- Holds a ballast weight under a buoy's cage and carries the mooring eye at its lower end.
- Datum: the eye's upper face, heights upward.
- Eye: 3/4-10 UNC thread, 27 mm deep, below the datum; welded to the rod once screwed on. The shackle pulls about 55 mm below it.
- From 0 to 149 mm: washers and two steel sleeves of 19.5 mm bore, which the rod clamps together inside the weight.
- From 149 to 194 mm: the cage's boss, 20.6 mm bore.
- Then a 4.8 mm lock washer and a 3/4-10 castle nut, 20.6 mm high. Its split pin, 3.6 mm thick, lies 216.4 mm above the datum.
- Load: 2,000 N mooring snatch, up to 30° off the axis.
- Submerged, never dismantled afloat.
- 120 a year.

In line, 2,000 N is nothing for this thread: about 9 MPa over its 215 mm² stress area. A pull 30° off is the hard case. It puts 1,000 N sideways, 204 mm below the boss, and the bare rod would see 300 MPa. So the rod has to clamp the sleeves hard and let them share the bending; the clamped stack is still to be tested at 30°.

It is 19.05 mm bright bar of stainless 316, 248 mm long, with 24 mm in the eye. The weld keeps the eye from unscrewing under the mooring, and the rod from turning in it while the nut is tightened. Only the ends are threaded on the lathe, 52 mm each. The upper thread starts about 27 mm below the nut's seat, so the nut can draw the stack tight.

A 4 mm cross hole, 240.4 mm from the lower end, lines up with the castle nut's slots for the pin. Chamfers of 1.8 mm lead both threads in.

The model, in OpenSCAD:

```openscad
// Ballast rod, upright, with z = 0 at its lower end, 24 mm below the brief's datum.

$fn = 96;

UNC = 19.05;
SKIN = 3;  // sprayed polyurea
HULL_H = 508 - 2 * SKIN;
HULL_SQUEEZE = 3;  // the keel plate sinks so far into the foam, which shrinks 1.7 in the cold, and then seats on the spacer tubes
KEEL_T = 5;
KEEL_Z = HULL_SQUEEZE - HULL_H - KEEL_T;
LOCK_T = 4.8;
TAIL_BOSS_L = 45;
FRAME_H = 163;
JOINT_Z = KEEL_Z - FRAME_H;
CAGE_L = 490;
CAGE_Z = JOINT_Z - CAGE_L;
CASTLE_H = 20.6;
PIN_HOLE = 4;
PIN_UP = LOCK_T + CASTLE_H - 3;  // from a boss to its split pin
WEIGHT_H = 118;
PAD_T = 13;
PAD_SQUEEZE = 0.5;
FLAT_T = 3;
SLEEVE_L = WEIGHT_H / 2 + PAD_T - PAD_SQUEEZE;
TAIL_Z = CAGE_Z - 2 * (FLAT_T + SLEEVE_L);  // the foot of the bottom eye
BALLAST_ROD_L = 248;
BALLAST_ROD_IN = 24;
BALLAST_PIN_Z = BALLAST_ROD_IN + CAGE_Z + TAIL_BOSS_L + PIN_UP - TAIL_Z;
CHAMFER = 1.8;

module chamfered_rod(r, h, c) {
    rotate_extrude()
        polygon([
            [0, 0], [r - c, 0], [r, c],
            [r, h - c], [r - c, h], [0, h]
        ]);
}

difference() {
    chamfered_rod(UNC / 2, BALLAST_ROD_L, CHAMFER);
    translate([0, 0, BALLAST_PIN_Z])
        rotate([0, 90, 0])
            cylinder(h = 2 * UNC, r = PIN_HOLE / 2, center = true);
}
```
